- Hides and weatherproofs the left windscreen pillar of a small cart, including the outer end of its foot plate.
- The pillar is a steel tube, 30 mm across the cart and 50 mm deep. It leans back 26 degrees and ends 1,075 mm up its axis, where a cross tube begins.
- Datum: the pillar's axis, at the level body panel on which it stands.
- From 7 mm outboard of the axis, the panel's edge rounds down with a radius of 28 mm.
- The foot plate is 62 mm long fore and aft and 6.35 mm thick; its outer edge lies 15 mm outboard of the axis.
- The windscreen's rubber seal sits on the pillar's inboard face, up to 31 mm ahead of the axis.
- A side curtain closes against the cover about 36 mm behind the axis.
- Sun, rain and road salt.
- 100 a year.

The section is the same all the way up, so this is an extrusion, in ASA for the sun. It is a channel open toward the windscreen, with 2.5 mm walls.

Inside it is 67 mm deep. That clears the foot plate, which reaches 31 mm from the pillar's axis, measured square to it. The front wall passes 2.5 mm ahead of the rubber seal and runs 4 mm past the pillar's inboard face, so it hides the joint. It doesn't keep the weather out by itself: through an open gap of 2.5 mm, rain off the glass would run onto the steel. So once the windscreen is in, the gap is filled over its full height with a bead of elastic sealant that sticks to ASA and, over its primer, to the rubber. Over 40 °C each end of the cover moves about 1.75 mm along the rubber, which stretches the bead by 22%, so the sealant is of a grade for 25% movement. The rear wall stands 36 mm behind the axis, where the curtain closes on it, and is shorter.

Two ribs, 3 mm wide and 3.5 mm high, rest on the pillar's outboard face. They hold the wall 3.5 mm off the steel, and a bead of elastic glue runs between them. Glue on the ribs' tops alone would be too thin to last: over 40 °C, this length of ASA grows about 3.5 mm more than the steel.

The lower end is sawn at 26 degrees and stands just clear of the body panel where that is level. Under the outboard wall the panel rounds away and the gap opens to about 4 mm, which lets water out. The upper end is cut square at 1,056 mm, short of the cross tube.

CAD program (OpenSCAD, mm):

```openscad
// Left pillar cover. From the datum, X runs up the pillar's axis, Y inboard and Z forward, square to the axis.

$fn = 96;

PILLAR_RAKE = 26;
COVER_LENGTH = 1056;
COVER_HALF = 36;  // leaves 2.5 mm ahead of the windscreen's seal for a bead of sealant
COVER_SECTION = [[-19, COVER_HALF], [21, COVER_HALF, 10], [21, -COVER_HALF, 2], [-5, -COVER_HALF], [-5, -33.5], [18.5, -33.5],
                 [18.5, -16], [15, -16], [15, -13], [18.5, -13], [18.5, 13], [15, 13], [15, 16], [18.5, 16], [18.5, 33.5, 7.5],
                 [-19, 33.5]];

function xy(p) = [p[0], p[1]];
function unit(v) = v / norm(v);

// A square corner p between a and b, as an arc of radius r.
function arc(a, p, b, r) =
    let (u = unit(a - p), v = unit(b - p), steps = $fn / 4)
    [for (i = [0:steps]) let (t = 90 * i / steps)
        p + r * (1 - sin(t)) * u + r * (1 - cos(t)) * v];

// An outline through square corners [u, v] or [u, v, radius].
module outline(corners) {
    n = len(corners);
    polygon([for (i = [0:n - 1])
        let (c = corners[i], p = xy(c))
        each len(c) == 3
            ? arc(xy(corners[(i + n - 1) % n]), p, xy(corners[(i + 1) % n]), c[2])
            : [p]]);
}

// A section (y, z), from x0 to x1.
module along(x0, x1) {
    translate([x0, 0, 0])
        rotate([90, 0, 90])
            linear_extrude(height = x1 - x0)
                children();
}

module pillar_cover(side) {
    difference() {
        along(-30, COVER_LENGTH)
            scale([side, 1])
                outline(COVER_SECTION);
        // foot, cut at the pillar's rake
        translate([0.5, 0, 0])
            rotate([0, -PILLAR_RAKE, 0])
                translate([-100, -50, -60])
                    cube([100, 100, 120]);
    }
}

pillar_cover(-1);
```
